Your part joins a pipette's steel tip tube to the tool's frame. Datum: the rim that seats on the frame, z 0, down negative.

- Frame nose: land Ø15.17 x 2.5, then M15 x 1, ending at z -10, with an 11.9 bore. Tightened to 1 N m with a spanner.
- Tip tube: head Ø12.5 from z -22 to -29, knurled, with a groove 1.5 wide and 1 deep; below it a Ø7 shaft. The tube must run true to the frame and never come loose.
- A Ø11.5 spring stands on the head's top face.
- A removable sleeve slides 6 mm down over the outside. At rest its bore is Ø20.7 at the narrowest down to z -19, and Ø17.8 down to -28, then rounding in to -29.5.

Picking up a tip pushes the tube upward with 30 N. Steam at 121 °C, 1,000 pieces a year.

Moulding the plastic round the tube's head fixes it by form, with no adhesive or thread to loosen in steam. PPS with 40% glass fibre stays stiff at 121 °C.

The plastic fills the knurl and the groove. The 30 N bears on the groove's flank, about 36 mm², with 0.8 MPa.

Moulded faces would not run true enough, so rim, Ø15.2 pilot and M15 x 1 thread are cut afterwards, centred on the tube. The pilot is 3 deep and takes hold of the frame's land. Below the thread the bore tapers from Ø12.1 to Ø11.9, which clears the spring.

The outside steps down with the sleeve: a Ø20 band at the rim, a hexagon of 17 mm across flats for the spanner, and a Ø16.3 foot. All have 0.6° of draft. Walls lie mostly between 1.5 mm, at the hexagon's top edge, and 3 mm.

CAD program (build123d, mm):

```python
"""Cylinder housing. Heights run up from its foot, so the rim lies at z 29; TIP_END, HOUSING_TOP and HOUSING_Z are heights on the whole tool."""

from math import radians, tan
from build123d import *

LEAD_IN = 0.3  # at the bore's mouth
PLATE_T = 5
FLANGE_T = 5
NOSE_D = 15
NOSE_PITCH = 1
LAND_D = 15.2
WELL_D = 11.9  # the spring's well at its lower end, as wide as the nose's bore
TIP_END, TUBE_L = -103, 71
HEAD_D, HEAD_L, HEAD_R = 12.5, 7, 1  # knurled, and moulded into the housing
KEY_D, KEY_AT, KEY_W = 10.5, 4.7, 1.5  # a groove keys the head in the plastic both ways
TUBE_D = 7
STEM_D, STEM_TOP, STEM_END = 6, 36.5, 17
TIP_ANGLE, LOWER_BEAD_D, LOWER_BEAD, UPPER_BEAD = 4, 4.7, 1.5, 10
UPPER_BEAD_D = LOWER_BEAD_D + 2 * (UPPER_BEAD - LOWER_BEAD) * tan(radians(TIP_ANGLE / 2))
SEAT_CONE = (4.2, 4.7, 4.95, 5.35)  # above the lower bead, below the upper one, above it, inside the sleeve
HOUSING_TOP = -PLATE_T - FLANGE_T
HOUSING_Z = TIP_END + TUBE_L - HEAD_L
HOUSING_L = HOUSING_TOP - HOUSING_Z
HOUSING_D, HOUSING_END_D, HOUSING_DRAFT = 20, 16.3, 0.6
HEX_AF, HEX_FROM, HEX_TO = 17, 10.5, 15.5  # for a spanner
HOUSING_PILOT, HOUSING_THREAD, HOUSING_CORE = 3, 11.6, 13.3  # depths from its rim


def section(corners):
    """Half section of a round piece through (radius, height) corners; a third number rounds that corner."""
    with BuildSketch() as half:
        with BuildLine():
            Polyline(*[corner[:2] for corner in corners], close=True)
        make_face()
        for r, z, *radius in corners:
            if radius:
                fillet(half.vertices().sort_by_distance((r, z, 0))[0], radius[0])
    return Plane.XZ * half.sketch


def solid_section(outline):
    """The outline, closed along the axis."""
    return section([(0, outline[0][1]), *outline, (0, outline[-1][1])])


def cone_outline():
    low, middle, high, top = SEAT_CONE
    return [(LOWER_BEAD_D / 2 - 0.8, 0), (LOWER_BEAD_D / 2 - 0.25, 0.4, 0.6), (LOWER_BEAD_D / 2, LOWER_BEAD, 1.2), (low / 2, LOWER_BEAD + 1, 0.6),
            (middle / 2, UPPER_BEAD - 1, 0.6), (UPPER_BEAD_D / 2, UPPER_BEAD, 0.9), (high / 2, UPPER_BEAD + 0.9, 0.6), (top / 2, STEM_END - 1), (STEM_D / 2, STEM_END)]


def tube_outline():
    key = TUBE_L - KEY_AT
    return [*cone_outline(), (STEM_D / 2, STEM_TOP), (TUBE_D / 2, STEM_TOP + 1), (TUBE_D / 2, TUBE_L - HEAD_L, HEAD_R), (HEAD_D / 2, TUBE_L - HEAD_L),
            (HEAD_D / 2, key - KEY_W), (KEY_D / 2, key - KEY_W), (KEY_D / 2, key), (HEAD_D / 2, key), (HEAD_D / 2, TUBE_L)]


def housing_body(stock=0):
    """The outside as moulded, with stock on the rim: a round band, a hexagon and a round foot."""
    draft = tan(radians(HOUSING_DRAFT))
    with BuildPart() as body:
        revolve(solid_section([(HOUSING_END_D / 2, 0, 0.8), (HOUSING_END_D / 2 + HEX_TO * draft, HEX_TO), (HOUSING_D / 2 - (HOUSING_L - HEX_TO) * draft, HEX_TO),
                               (HOUSING_D / 2 + stock * draft, HOUSING_L + stock)]), Axis.Z)
        with BuildSketch(Plane.XY.offset(HEX_TO)):
            RegularPolygon(HEX_AF / 2, 6, major_radius=False)
        extrude(amount=HEX_FROM - HEX_TO, taper=HOUSING_DRAFT)
    return body.part


def housing_bore():
    """Pilot, thread, its core and the ejector spring's well, down to the tube's top."""
    core, well = (NOSE_D - NOSE_PITCH) / 2, HOUSING_L - HEAD_L
    depths = [(LAND_D / 2 + LEAD_IN, 0), (LAND_D / 2, LEAD_IN), (LAND_D / 2, HOUSING_PILOT), (NOSE_D / 2, HOUSING_PILOT + (LAND_D - NOSE_D) / 2), (NOSE_D / 2, HOUSING_THREAD),
              (core, HOUSING_THREAD), (core, HOUSING_CORE), (WELL_D / 2 + 0.1, HOUSING_CORE + 1), (WELL_D / 2, well)]
    return [(r, HOUSING_L - depth) for r, depth in depths]


with BuildPart() as housing:
    add(housing_body())
    revolve(solid_section(housing_bore()), Axis.Z, mode=Mode.SUBTRACT)
    revolve(Pos(0, 0, TIP_END - HOUSING_Z) * solid_section(tube_outline()), Axis.Z, mode=Mode.SUBTRACT)

result = housing.part
```
